A mower's plastic hood is held shut by two pot magnets on the tray beneath it. The hood itself isn't magnetic, so each magnet needs something on the hood to pull on.

Datum: the centre of the magnet's top face. The magnet is 20 mm across, stands 8 mm high on the tray and pulls 40 N on thin sheet. The inner face of the hood's front wall is 24 mm ahead of the datum, upright but for a 1 degree lean to the rear as it rises. A rubber kerb 6 mm high runs along the tray inside that wall, 12 to 18 mm ahead of the datum. No screw may show on the outside of that wall.

When shut, the part must lie flat on the magnet although hoods vary a little. One of the two also anchors a thin cord that keeps the open hood from falling back. Outdoors under cover, damp. 2,000 a year.

It has to be magnetic, thin and reach from the wall to the magnet, so I bend an angle from 1.5 mm mild steel and zinc it against the damp. The foot runs from the wall to 12 mm past the magnet's centre and is 32 mm wide, so it covers the whole 20 mm face.

The upright leg is 36 mm tall and follows the wall's 1 degree lean. It is glued, so nothing shows outside. Against 40 N, some 1,000 mm² of adhesive carries only 0.04 MPa in shear. The pull acts 24 mm from the wall, and its 960 N mm add a tension of 960 / (32 x 33² / 6) = 0.17 MPa at the leg's upper edge, which is still little for a structural adhesive. The glue is set with the keeper lying on its magnet and the hood shut, and each one takes up the error of its own hood.

A 4 mm hole for the cord sits 14 mm from the centre, just off the magnet's edge. It lies over the kerb with only 2 mm between, so a knot under the foot would hold the keeper off its magnet. Even one strand of a 2 mm cord would fill that gap, so the cord must be a 1 mm braid of high-strength polyethylene. It is looped tightly round the side of the foot and knotted on top, so that only one strand lies beneath, with 1 mm to spare. Both keepers have it, so there is only one part to stock.

The model, in CadQuery:

```python
"""Hood keeper. It is glued inside the hood's front wall while it lies on its magnet. The check cord is tied through its hole."""

import math
import cadquery as cq


def slope(angle):
    return math.tan(math.radians(angle))


WALL = 3
SEAM_X, SEAM_GAP, SEAM_DRAFT = -65.5, 1, 1  # seat base and hood meet here, each with a closed wall
MAGNET_H = 8
HOOD_MAGNET = (-38, 250)
HOOD_KEEPER_T = 1.5


def wall(z):
    """The middle of the upright sheet at height z."""
    return SEAM_X + SEAM_GAP / 2 - HOOD_MAGNET[0] + WALL + HOOD_KEEPER_T / 2 + (MAGNET_H + z) * slope(SEAM_DRAFT)


t = HOOD_KEEPER_T
lean = math.radians(SEAM_DRAFT)
half = t / 2 / math.cos(lean)  # half the leaning sheet, measured level
dx, dz = t / 2 * math.cos(lean), t / 2 * math.sin(lean)  # the top end is square to the sheet
inner = (wall(t) + half, t)

keeper = (
    cq.Workplane("XZ")
    .polyline([
        (12, 0),
        (12, t),
        inner,
        (wall(36) + dx, 36 - dz),
        (wall(36) - dx, 36 + dz),
        (wall(0) - half, 0),
    ])
    .close()
    .extrude(16, both=True)
)

# The bend
keeper = keeper.edges(cq.selectors.NearestToPointSelector((inner[0], 0, inner[1]))).fillet(t)
keeper = keeper.edges("<X").fillet(2 * t)

# The cord's hole
keeper = keeper.cut(cq.Workplane("XY").center(-14, 0).circle(4 / 2).extrude(t))

result = keeper
```
